The dark face of a robot's head has to frame the camera and continue the shell round it; 50 are needed a year, for dry halls. With the tilt axis as zero, y to the rear and z up, the camera's 22 mm lenses end at (±60, −83, 136), and the head's surface is 226 mm wide and reaches y −108 at z 146. The shell stops at z 177 above the face and along a line from y −36 there, over −44 at z 100, to −58 at z 40, with its corners rounded to 22 mm; it offers screw holes from above at (±35, −95) and (±87, −61), and pilot holes for 2.2 mm tapping screws at (±89, −43, 106) and (±42, −52, 65), while a deck with its underside at z 115 has M3 threads at (±26, −64).

The face is curved both ways, with deep eye sockets and pillars behind. At 50 a year no mould pays for that, so it is sintered in PA12 with a 2.5 mm wall and painted black.

Each lens has a 24 mm hole, 1 mm clear all round. In front of it a cone opens from 30 mm to about 46 mm at the surface, to keep the rim out of the way of the view. Toward the nose the rim stands 50° off the axis, seen from the front of the lens, so a camera that looks more than 100° across needs a wider cone.

Two pillars rise from the chin to the deck and take M3 screws from below, in wells that are hidden from the front. They carry the face, and ribs tie them to the wall.

The edge is held flush with the shell by eight tapping screws: four come down into pilot holes in the top edge, and four go back through wells in the face. The corners of the outline are rounded to 22 mm.

The model, in FreeCAD:

```python
"""Visor."""

import math
import FreeCAD as App
import Part
from FreeCAD import Vector

WALL = 2.5
HEAD_ROWS = [(54, -26, 26, -76, -46, 2.2), (60, -48, 48, -88, -20, 2.3), (73, -70, 70, -97, 22, 2.4), (92, -91, 91, -103, 78, 2.5), (116, -106, 106, -107, 114, 2.5), (146, -113, 113, -108, 129, 2.5),
             (176, -109, 109, -104, 127, 2.5), (202, -95, 95, -92, 113, 2.4), (222, -72, 72, -70, 88, 2.3), (234, -44, 44, -41, 56, 2.2), (239, -12, 12, -7, 19, 2)]
VISOR_EDGE = [(-140, 177), (-36, 177), (-44, 100), (-58, 40), (-140, 40)]  # seen from the side
EYE_X, EYE_Z, EYE_D, LENS_D = 60, 136, 46, 24
HEAD_DECK = 121
Y, Z = Vector(0, 1, 0), Vector(0, 0, 1)
HEAD_MIDDLE = Vector(0, 0, 120)
FAR = 700


def outline(points, radius):
    """A face across x with rounded corners."""
    corners = [Vector(-FAR, y, z) for y, z in points]
    arcs = []
    for k, p in enumerate(corners):
        u = (corners[k - 1] - p).normalize()
        v = (corners[(k + 1) % len(corners)] - p).normalize()
        half = u.getAngle(v) / 2
        reach = radius / math.tan(half)
        middle = p + (u + v).normalize() * (radius / math.sin(half) - radius)
        arcs.append((p + u * reach, middle, p + v * reach))
    edges = []
    for k, arc in enumerate(arcs):
        edges.append(Part.Arc(*arc).toShape())
        edges.append(Part.LineSegment(arc[2], arcs[(k + 1) % len(arcs)][0]).toShape())
    return Part.Face(Part.Wire(edges))


THREADS = {2.2: (0.5, 2.6, 4.8), 3: (0.5, 3.4, 6.2)}  # thread less core, clearance, counterbore


def pegs(screws, d, low, high):
    """Cylinders along the screws, with their seams towards the wall of the head."""
    points, way = screws[:2]
    out = []
    for point in points:
        p = Vector(*point)
        outward = p - HEAD_MIDDLE
        peg = Part.makeCylinder(d / 2, high - low)
        peg.Placement = App.Placement(p + way * low, App.Rotation(outward, way.cross(outward), way, "ZXY"))
        out.append(peg)
    return out


def clear(screws, past=0, sunk=120):
    """Clearance holes and counterbores."""
    d, grip = screws[2:]
    _, hole, head = THREADS[d]
    return pegs(screws, hole, -grip, past) + pegs(screws, head, -grip - sunk, -grip)


def spline(points, start, end):
    """A cubic spline through points at even parameters, with given end derivatives."""
    n = len(points) - 1
    c, d = [0], [start]
    for k in range(1, n):
        c.append(1 / (4 - c[-1]))
        d.append(((points[k + 1] - points[k - 1]) * 3 - d[-1]) * c[-1])
    slopes = [end]
    for k in range(n - 1, -1, -1):
        slopes = [d[k] - slopes[0] * c[k]] + slopes
    poles = [points[0], points[0] + start * (1 / 3)]
    for k in range(1, n):
        poles.append(points[k] * 2 + slopes[k] * (2 / 3) - points[k + 1] + slopes[k + 1] * (1 / 3))
    poles += [points[n] - end * (1 / 3), points[n]]
    curve = Part.BSplineCurve()
    curve.buildFromPolesMultsKnots(poles, [4] + [1] * (n - 1) + [4], [float(k) for k in range(n + 1)], False, 3)
    return curve.toShape()


def section(z, x0, x1, y0, y1, n):
    """A closed curve across z; n: 2 an ellipse, 3 full, 6 nearly square."""
    edges, turns = [], [k * math.pi / 400 for k in range(401)]
    for side in (1, -1):
        rise = [math.sin(t) ** (2 / n) if 0 < k < 400 else 0 for k, t in enumerate(turns)]
        fine = [((x0 + x1) / 2 + (x1 - x0) / 2 * math.copysign(abs(math.cos(t)) ** (2 / n), math.cos(t)), (y0 + y1) / 2 + side * (y1 - y0) / 2 * r, z) for t, r in zip(turns, rise)]
        run = [0]
        for a, b in zip(fine, fine[1:]):
            run.append(run[-1] + math.dist(a, b))
        points = [Vector(*fine[0])]
        for k in range(1, 12):
            s = run[-1] * k / 12
            i = max(j for j, r in enumerate(run) if r <= s)
            a, b = Vector(*fine[i]), Vector(*fine[i + 1])
            points.append(a + (b - a) * ((s - run[i]) / (run[i + 1] - run[i])))
        points.append(Vector(*fine[-1]))
        tangent = Y * (side * run[-1] / 12)
        edges.append(spline(points[::side], tangent, tangent * -1))
    return Part.Wire(edges)


def even(rows, count=18):
    """Rows at even steps, on curves that pass through the given ones and never overshoot them."""
    steps = [math.hypot(b[0] - a[0], max(abs(v - u) for u, v in zip(a[1:5], b[1:5]))) for a, b in zip(rows, rows[1:])]
    rates = [[(v - u) / h for u, v in zip(a, b)] for a, b, h in zip(rows, rows[1:], steps)]
    slopes = [rates[0], *([2 * p * q / (p + q) if p * q > 0 else 0 for p, q in zip(a, b)] for a, b in zip(rates, rates[1:])), rates[-1]]
    out = []
    for i in range(count):
        s, k = i * sum(steps) / (count - 1), 0
        while k < len(steps) - 1 and s > steps[k]:
            s, k = s - steps[k], k + 1
        t, h = s / steps[k], steps[k]
        out.append([(1 + 2 * t) * (1 - t) ** 2 * a + t * (1 - t) ** 2 * h * p + t * t * (3 - 2 * t) * b + t * t * (t - 1) * h * q for a, b, p, q in zip(rows[k], rows[k + 1], slopes[k], slopes[k + 1])])
    return out


def sculpt(rows, wall=0):
    """A smooth solid along z through rows, or with a wall the room inside it."""
    def slope(k, i):
        a, b = rows[max(k - 1, 0)], rows[min(k + 1, len(rows) - 1)]
        return min(abs((b[i] - a[i]) / (b[0] - a[0])), 3)

    laid = [(r[0], *(r[i] + wall * math.hypot(1, slope(k, i)) * (1 if i % 2 else -1) for i in range(1, 5)), r[5]) for k, r in enumerate(rows)]
    laid[0] = (laid[0][0] + wall, *laid[0][1:])
    laid[-1] = (laid[-1][0] - wall, *laid[-1][1:])
    return Part.makeLoft([section(*r) for r in even(laid)], True, False, False, 8)


# points, way, d, grip
CHIN_SCREWS = ([(x, -64, HEAD_DECK - 6) for x in (-26, 26)], Z, 3, 4.5)  # they hold the face, from wells under the chin
BROW_SCREWS = ([(side * x, y, VISOR_EDGE[0][1]) for side in (1, -1) for x, y in ((35, -95), (87, -61))], Z * -1, 2.2, 3)
VISOR_SCREWS = ([(side * x, y, z) for side in (1, -1) for x, y, z in ((89, -43, 106), (42, -52, 65))], Y, 2.2, 4)
BROW_LENGTH = 9.5
LENS_Y = -82

eyes = [Vector(x, LENS_Y, EYE_Z) for x in (-EYE_X, EYE_X)]
sockets = [Part.makeCone(LENS_D / 2 + 5, EYE_D / 2 + 7, 26, eye + Y * 2, Y * -1) for eye in eyes]
ribs = [Part.makeBox(WALL, 60, z - 4, Vector(x - WALL / 2, y - 60, 0)) for x, y, z in CHIN_SCREWS[0]]  # they tie the pillars to the wall
pillars = pegs(CHIN_SCREWS, THREADS[3][2] + 3.6, -200, 0)

# the head's skin less the room inside, within the visor's edge
room = sculpt(HEAD_ROWS, WALL).cut(pillars + sockets + ribs + pegs(BROW_SCREWS, 13, -26, 14) + pegs(VISOR_SCREWS, 12, -45, 10))
visor = sculpt(HEAD_ROWS).cut(room)
visor = visor.common(outline(VISOR_EDGE, 22).extrude(Vector(2 * FAR, 0, 0)))

holes = clear(CHIN_SCREWS)
holes += clear(VISOR_SCREWS, 0.6)  # the clearance holes go on 0.6 past the points, as the seam slants here
holes += pegs(BROW_SCREWS, 2.2 - THREADS[2.2][0], 0, BROW_LENGTH - BROW_SCREWS[3] + 1)  # pilot holes
for eye in eyes:
    holes.append(Part.makeCone(LENS_D / 2 + 3, EYE_D / 2 + 4, 24, eye, Y * -1))
    holes.append(Part.makeCylinder(LENS_D / 2, 6, eye + Y * 5, Y * -1))

result = visor.cut(holes).removeSplitter()
Part.show(result)
```
